At the rear of an oven's cabinet, one strip holds the 230 V, 20 A mains inlet with its breakers, and a data socket. Positions are seen from behind, from the strip's middle.

- It fills 789 x 177 mm between two posts, whose edges turn 11.8 mm inward.
- Wiring box, 102 mm square, behind the strip and open to the rear: 293.5 mm left, with fixing points on an 86 mm square. Hands must reach into it.
- Mains filter, behind: 148.5 mm left and 1 mm down, with M4 holes 104 mm apart in a level line.
- Two breakers with 11 mm threaded necks: 33 mm left, 23.5 mm up and 27.5 mm down.
- Main earth stud, M5, welded on behind: 218 mm left, 43.5 mm down. The wiring box and the filter are earthed through the strip.
- Four M5 studs, welded on behind, for a steel hood over the wiring box, filter and breakers: 372 mm left and 28 mm right, each 45 mm up and 45 mm down. The hood is earthed through them.
- Data socket, body 31 x 12.5 mm: 316 mm right, 46.5 mm up. Its 76 x 41 mm cover plate takes one screw 17 mm below the socket's middle.
- 150 strips a year.

All the connections share one flat face, so a single laser-cut blank places them. The strip is 1.21 mm steel DC01, folded 11.8 mm deep on all four edges. The folds stiffen it against a push on the breakers and match the depth of the posts, to which it is welded. Powder coat follows, masked at all five studs and where the wiring box, the filter and their screws bear, since paint there would cut the earth of box, filter and hood. The model still lacks all five studs.

The wiring box gets an 86 mm square opening, almost its full width, for hands and leads. Round ears of 5.5 mm radius stay in the corners and carry the holes for its screws. Left open, it would put live 230 V joints within a hand's reach. So the designer of the mains inlet is asked for a steel cover, 102 mm square, with a cable gland for the supply and slots that hang it on the box's two screws. It must be bare metal under their heads, since they earth it. The cover laps the strip by 8 mm all round the opening, and the oven must not be connected without it.

The breakers' holes are 11.3 mm for 11 mm necks. The data opening, 36 x 16 mm, clears the socket's body by at least 1.7 mm on each side, and the cover plate hides the gap. That plate's screw cuts its own thread in a 3.2 mm hole. The filter's screws pass through 4.5 mm holes.

The part in CadQuery (millimetres):

```python
"""Service strip."""

import cadquery as cq

GA20 = 0.91
GA18 = 1.21
SEAM = 0.5  # between flanges that meet
M4_CLEAR = 4.5
PILOT = 3.2


def grid(xs, ys):
    return [(x, y) for x in xs for y in ys]


def pair(half):
    return (-half, half)


def row(pitch, count, middle=0):
    return [middle + pitch * (k - (count - 1) / 2) for k in range(count)]


CAB_W = 914
POST_Z1 = 747
REAR_POST = 62.5
RECESS = 10
RETURN = RECESS + 2 * GA20
STRIP_Z0 = 570
STRIP_MID = (STRIP_Z0 + POST_Z1) / 2
JBOX_X = -293.5
JBOX_Z = 658.5
JBOX_SCREW = 43
FILTER_X, FILTER_Z, FILTER_SPAN = -148.5, 657.5, 104
FILTER_SCREWS = grid(row(FILTER_SPAN, 2, FILTER_X), (FILTER_Z,))
BREAKERS, BREAKER_NECK = grid((-33,), (682, 631)), 11
DATA_X = 316
DATA_Z = 700
DATA_SOCKET_UP = 5
DATA_SCREW_DOWN = 12


def channel(w, length, depth, t):
    """A sheet along y with its outer face on z = 0 and both long sides folded down."""

    def block(width, top, radius):
        return (
            cq.Workplane(origin=(0, 0, -depth))
            .box(width, length, depth - top, centered=(True, True, False))
            .edges("|Y and >Z")
            .fillet(radius)
        )

    return block(w, 0, 2 * t).cut(block(w - 2 * t, t, t))


def pan(w, h, depth, t):
    """A tray with its outer face on z = 0 and four walls folded down."""
    walls = cq.Workplane(origin=(0, 0, -depth))
    centered = (True, True, False)
    return (
        channel(w, h - 4 * t, depth, t)
        .union(channel(h, w - 4 * t, depth, t).rotate((0, 0, 0), (0, 0, 1), 90))
        .union(
            walls.pushPoints([(x, 0) for x in pair((w - t) / 2)])
            .box(t, h - 2 * (t + SEAM), depth - 2 * t, centered=centered)
        )
        .union(
            walls.pushPoints([(0, y) for y in pair((h - t) / 2)])
            .box(w, t, depth - 2 * t, centered=centered)
        )
    )


corners = [(JBOX_X + x, JBOX_Z + z) for x, z in grid(pair(JBOX_SCREW), pair(JBOX_SCREW))]
face = cq.Workplane(origin=(0, -STRIP_MID, 0))

jbox_opening = (
    face.pushPoints([(JBOX_X, JBOX_Z)])
    .rect(2 * JBOX_SCREW, 2 * JBOX_SCREW)
    .extrude(-GA18)
    .cut(face.pushPoints(corners).circle(5.5).extrude(-GA18))  # ears for the box's screws
)
data_opening = (
    face.pushPoints([(DATA_X, DATA_Z + DATA_SOCKET_UP)])
    .rect(36, 16)
    .extrude(-GA18)
    .edges("|Z")
    .fillet(2)
)

strip = (
    pan(CAB_W - 2 * REAR_POST, POST_Z1 - STRIP_Z0, RETURN, GA18)
    .cut(jbox_opening)
    .cut(data_opening)
)
for d, points in (
    (M4_CLEAR, corners + FILTER_SCREWS),
    (BREAKER_NECK + 0.3, BREAKERS),
    (PILOT, [(DATA_X, DATA_Z - DATA_SCREW_DOWN)]),
):
    strip = strip.cut(face.pushPoints(points).circle(d / 2).extrude(4, both=True))

result = strip
```
